- Job: catch the whole charge of a solvent cleaning machine, 61 litres, if its tank leaks.
- It lies on the base frame: end rails 1,720 mm apart inside, and five cross rails between them.
- Room: 720 mm from front posts to rear posts, and 1,762 mm between the folds of the side panels.
- A condensing unit hangs 73 mm over the rails. The brim must stay below it.
- Legs and stools of the plant stand in it and take up about 1 litre.
- A suction hose has to empty it. A round well of 100 mm inside is welded underneath, with its middle 1,175 from the frame's left face and 130 from its front. The frame is 1,800 x 800 outside.
- Fluorinated solvent, at up to 55 °C.
- Quantity: 20 a year.

The room sets the plan, and the charge sets the height. At 1,750 x 716 mm the tray rests 15 mm on each end rail and clears the posts by 2 mm front and rear.

With 60 mm edges it holds 1,747 x 713 x 58.5 mm, or 72.9 litres. About 72 remain around the legs, 118% of the charge. Edges of 50 mm would hold 60.4 litres, which is too little. The brim stays 13 mm under the condensing unit.

It is one sheet of 1.5 mm stainless 304, laser cut and folded up on four sides, with its corners welded shut. So there is no seam in the floor. The only opening is the 100 mm hole over the well, where the last of the solvent gathers for the hose.

CAD program (CadQuery, mm):

```python
"""Drip tray, drawn upside down: its underside lies on z = 0, and its edges point to -z. The origin is the middle of the frame's plan; x points to the frame's right, and y to its front."""

import math

import cadquery as cq

WIDTH, DEPTH = 1800, 800
TUBE_WALL = 2
TRAY_L, TRAY_W, TRAY_H, TRAY_T, TRAY_BEND = 1750, 716, 60, 1.5, 4.5  # it holds 72 litres, 118% of all the solvent
TRAY_WELL_AT = (1175, 130)
TRAY_WELL_D = 104
CORNER_GAP = 0.2  # between the folded edges of a pan


def pan(length, width, depth, t, radius=None):
    """A face on z = 0 with four edges folded down, at an inside radius of t unless given. They meet corner to corner, with a relief at the root."""
    inner = radius or t
    outer = inner + t
    mid = math.sqrt(0.5)
    body = cq.Workplane("XY").rect(length - 2 * outer, width - 2 * outer).extrude(-t)
    for angle, reach, span in ((0, length, width), (180, length, width), (90, width, length), (270, width, length)):
        root = reach / 2 - outer
        bend = (
            cq.Workplane("XZ", origin=(root, 0, -outer))
            .moveTo(0, outer)
            .threePointArc((outer * mid, outer * mid), (outer, 0))
            .lineTo(inner, 0)
            .threePointArc((inner * mid, inner * mid), (0, inner))
            .close()
            .extrude(span / 2 - outer, both=True)
        )
        flange = (
            cq.Workplane("XY", origin=(reach / 2 - t, 0, -depth))
            .box(t, span - 2 * t - 2 * CORNER_GAP, depth - outer, centered=(False, True, False))
        )
        body = body.union(bend.union(flange).rotate((0, 0, 0), (0, 0, 1), angle))
    return body


tray = pan(TRAY_L, TRAY_W, TRAY_H, TRAY_T, TRAY_BEND)  # the welds that shut its corners are left out
well = (
    cq.Workplane("XY")
    .center(TRAY_WELL_AT[0] - WIDTH / 2, DEPTH / 2 - TRAY_WELL_AT[1])
    .circle(TRAY_WELL_D / 2 - TUBE_WALL)
    .extrude(-TRAY_T)
)

result = tray.cut(well)
```
